A robot's rear connector box has a spare cable opening in its floor, 48 mm front to back and 110 mm across, which has to be shut when the cables leave at the rear. From the opening's centre, M4 threads lie 32 mm to front and rear and 66 mm to each side. The surrounding seat faces down, 9 mm above the table, and ends 42 mm ahead of the centre at a step down, 2 to 3.5 mm high. Dust is the only thing to keep out. Expect 800 a year.

A flat lid is enough to keep dust out of an opening this size. I make it 80 × 148 mm, which overlaps the opening by 16 mm at front and rear and by 19 mm at the sides. That leaves room for the screws outside the opening, and the front edge stays 2 mm from the step.

The material is 1.9 mm DC01 sheet, laser cut and painted. It is thinner than the step, so its edge doesn't stand below the floor ahead of it. With button heads the lid hangs 4.1 mm below its seat and clears the table by 4.9 mm.

Four 4.5 mm holes fit the threads, and the corners have a 5 mm radius so that they don't catch hands.

CAD program (build123d, mm):

```python
"""Floor plate. x points forward and z up; the opening's centre is at x = -169, y = 0, and the top face (z = 1.9) lies against the seat."""

import math
from collections import namedtuple
from build123d import *

LEAD_IN = 0.5
SHEET = 1.9
PITCH = {3: 0.5, 4: 0.7, 5: 0.8, 6: 1, 8: 1.25, 10: 1.5, 12: 1.75}
CLEAR = {3: 3.4, 4: 4.5, 5: 5.5, 6: 6.6, 8: 9, 10: 11}
Z = Vector(0, 0, 1)
ADD = Mode.ADD
CUT = Mode.SUBTRACT


def polar(r, angle, about=(0, 0)):
    return about[0] + r * math.cos(math.radians(angle)), about[1] + r * math.sin(math.radians(angle))


def grid(us, vs):
    return [(u, v) for u in us for v in vs]


def disc(d, at=(0, 0)):
    return [(*at, d / 2)]


def rounded(points):
    """The circles of a polygon whose corners are (u, v) or (u, v, radius)."""
    points = [(*p, 0)[:3] for p in points]
    if sum(a[0] * b[1] - a[1] * b[0] for a, b in zip(points, points[1:] + points[:1])) < 0:
        points.reverse()
    circles = []
    for before, (u, v, r), after in zip(points[-1:] + points, points, points[1:] + points[:1]):
        a, b = (Vector(p[0] - u, p[1] - v).normalized() for p in (before, after))
        centre = Vector(u, v) + (a + b).normalized() * (r / math.sin(math.radians(a.get_angle(b)) / 2))
        circles.append((centre.X, centre.Y, math.copysign(r, b.cross(a).Z)))
    return circles


def rect(u0, u1, v0, v1, r=0):
    return rounded([(u0, v0, r), (u1, v0, r), (u1, v1, r), (u0, v1, r)])


def tangents(circles):
    """The straight runs of a string round circles, each from one circle to the next."""
    runs = []
    for (u0, v0, r0), (u1, v1, r1) in zip(circles, circles[1:] + circles[:1]):
        out = math.degrees(math.atan2(v1 - v0, u1 - u0) - math.acos((r0 - r1) / math.hypot(u1 - u0, v1 - v0)))
        runs.append((Vector(polar(r0, out, (u0, v0))), Vector(polar(r1, out, (u1, v1)))))
    return runs


def outline(circles):
    """The face that a string makes round circles (u, v, r), anticlockwise; a negative r is a hollow."""
    if len(circles) == 1:
        return Face(Wire.make_circle(circles[0][2], Plane((*circles[0][:2], 0))))
    runs, edges = tangents(circles), []
    for (a, b), (c, _) in zip(runs, runs[1:] + runs[:1]):
        edges.append(Edge.make_line(a, b))
        if (c - b).length > 1e-6:
            edges.append(Edge.make_tangent_arc(b, b - a, c))
    return Face(Wire(edges))


def pad(site, circles, height, mode=ADD, draft=0):
    """Extrudes an outline from a face, outward or (negative) inward."""
    sketch, way = site.plane * outline(circles), site.way * math.copysign(1, height)
    extrude(sketch if sketch.normal_at().dot(way) > 0 else -sketch, abs(height), dir=way, taper=draft, mode=mode)


def spin(profile, at=Location(), mode=ADD):
    """Revolves a profile of (r, z) or (r, z, radius) about the z axis of a place."""
    revolve(at * (Plane.XZ * outline(rounded(profile))), Plane(at).location.z_axis, mode=mode)


Hole = namedtuple("Hole", "kind site spots d depth cored", defaults=[0])


def hole_profile(hole):
    """Half the section of a hole. A blind thread is drilled three pitches deeper, a blind dowel hole 1 mm."""
    r, depth = hole.d / 2, hole.depth
    if hole.kind in ("tap", "ream"):
        core, more = (r - PITCH[hole.d] / 2, 3 * PITCH[hole.d]) if hole.kind == "tap" else (r - 0.1, 1)
        return [(0, 0), (r, 0), (r, -depth), (core, -depth), (core, -depth - more), (0, -depth - more - core * math.tan(math.radians(20)))]
    if hole.kind == "ream in a jig":
        return [(0, 0), (r, 0), (r, -depth - 1), (0, -depth - 1 - r * math.tan(math.radians(31)))]
    mouth = [(r + LEAD_IN, 0), (r, -LEAD_IN)] if hole.kind == "seat" else [(r, 0)]
    return [(0, 0), *mouth, (r, -depth), (0, -depth)]


def machine(cuts):
    """Takes faces, pockets, bores and holes off the part, one after the other."""
    for cut in cuts:
        with BuildPart() as tool:
            if isinstance(cut, Hole):
                spin(hole_profile(cut))
            else:
                pad(cut.site, cut.circles, cut.rise)
                if cut.island:
                    pad(cut.site, cut.island, cut.rise, CUT)
        with Locations(*([cut.site.at(spot) for spot in cut.spots] if isinstance(cut, Hole) else [Location()])):
            add(tool.part, mode=CUT)


FLOOR_SCREWS = grid((-201, -137), (-66, 66))
Stop = namedtuple("Stop", "inner outer start end thick buffer")  # radii, angles of the square ends, thickness; each buffer's width, height and thickness


def sector(inner, outer, start, end):
    """A piece of a ring between two angles."""
    arcs = [Edge.make_three_point_arc(*[polar(r, a) for a in (p, (p + q) / 2, q)]) for r, p, q in ((outer, start, end), (inner, end, start))]
    return Face(Wire([arcs[0], Edge.make_line(arcs[0] @ 1, arcs[1] @ 0), arcs[1], Edge.make_line(arcs[1] @ 1, arcs[0] @ 0)]))


Plate = namedtuple("Plate", "thick edge holes cuts", defaults=[(), ()])  # edge and holes are outlines


def holes(spots, d):
    return [disc(d, spot) for spot in spots]


FLOOR_PLATE = Plate(SHEET, rect(-209, -129, -74, 74, 5), holes(FLOOR_SCREWS, CLEAR[4]))


def blank(plate):
    """The face that the laser cuts."""
    with BuildSketch() as sketch:
        add(sector(*plate.edge[:4]) if isinstance(plate.edge, Stop) else outline(plate.edge))
        for hole in plate.holes:
            add(outline(hole), mode=CUT)
    return sketch.face()


plate = FLOOR_PLATE

with BuildPart() as part:
    extrude(blank(plate), plate.thick, dir=Z)
    machine(plate.cuts)

result = part.part
```
